Rubber flaps act as one-way valves over the water openings in a pool cleaner's tray, and each needs a bar that clamps it along one edge while the rest lifts freely. With the middle of the opening on the seat as zero, the flap is 1 mm silicone, 141 mm long, with four 5.3 mm holes at ±19 and ±57 mm, 12 mm to one side, above holes for 2.9 mm screws; the opening itself reaches 7 mm to that side and must stay clear. The water lifts the flap with less than 1 N, the bar sits in chlorinated water, and the yearly need is 200,000.

Screws driven straight onto soft silicone would crush it at each head and leave it loose between. So the bar has four spigots, 5.2 mm across and 0.8 mm high, that pass through the flap's holes and seat on the tray. The screws tighten on plastic, and beside each spigot the 1 mm flap is squeezed to 0.8 mm, however hard they are driven. The spigots also locate the flap, with 0.1 mm of play.

The bar is 136 mm long, so the clamp runs 11 mm past the outer screws. It is 7.6 mm wide, which puts its edge 8.2 mm from the middle, clear of the opening, and 2.3 mm thick between screws 38 mm apart. That is too thin to keep the full squeeze between them. Silicone of about 2 MPa, squeezed by 20% over a width of 7.6 mm, pushes back with 2 x 0.2 x 7.6 = 3 N per mm, which would bow the bar (7.7 mm⁴, 2200 MPa, ends held) by 3 x 38⁴ / (384 x 2200 x 7.7) = 1 mm. So it gives way until most of the 0.2 mm squeeze is gone midway, and there it does little more than lie on the flap. That is enough to hold it: the water's 1 N, even if it all bore midway between two screws and the bar's ends were free to tilt, would lift the bar by only 1 x 38³ / (48 x 2200 x 7.7) = 0.07 mm, and the spigots keep the flap from sliding out.

It is injection moulded in ASA. The mould parts at the face that bears on the flap, with the spigots on one side and the flat bar on the other.

The part in CadQuery (millimetres):

```python
"""Flap keeper. Its spigots seat on the tray at z = 0 and set the squeeze on the flap.."""

import cadquery as cq

CLEAR_D = 3.2
FLAP_SCREW_PITCH = 38
FLAP_SCREW_Y = 12
KEEPER_L, KEEPER_W, KEEPER_T, KEEPER_GAP, KEEPER_SPIGOT_D = 136, 7.6, 2.3, 0.8, 5.2

FLAP_SCREWS = [(k * FLAP_SCREW_PITCH, FLAP_SCREW_Y) for k in (-1.5, -0.5, 0.5, 1.5)]

bar = (
    cq.Workplane("XY", origin=(0, FLAP_SCREW_Y, KEEPER_GAP))
    .rect(KEEPER_L, KEEPER_W)
    .extrude(KEEPER_T)
    .edges("|Z")
    .fillet(3)
)
spigots = cq.Workplane("XY").pushPoints(FLAP_SCREWS).circle(KEEPER_SPIGOT_D / 2).extrude(KEEPER_GAP)
holes = cq.Workplane("XY").pushPoints(FLAP_SCREWS).circle(CLEAR_D / 2).extrude(KEEPER_GAP + KEEPER_T)

keeper = bar.union(spigots).cut(holes)

result = keeper
```
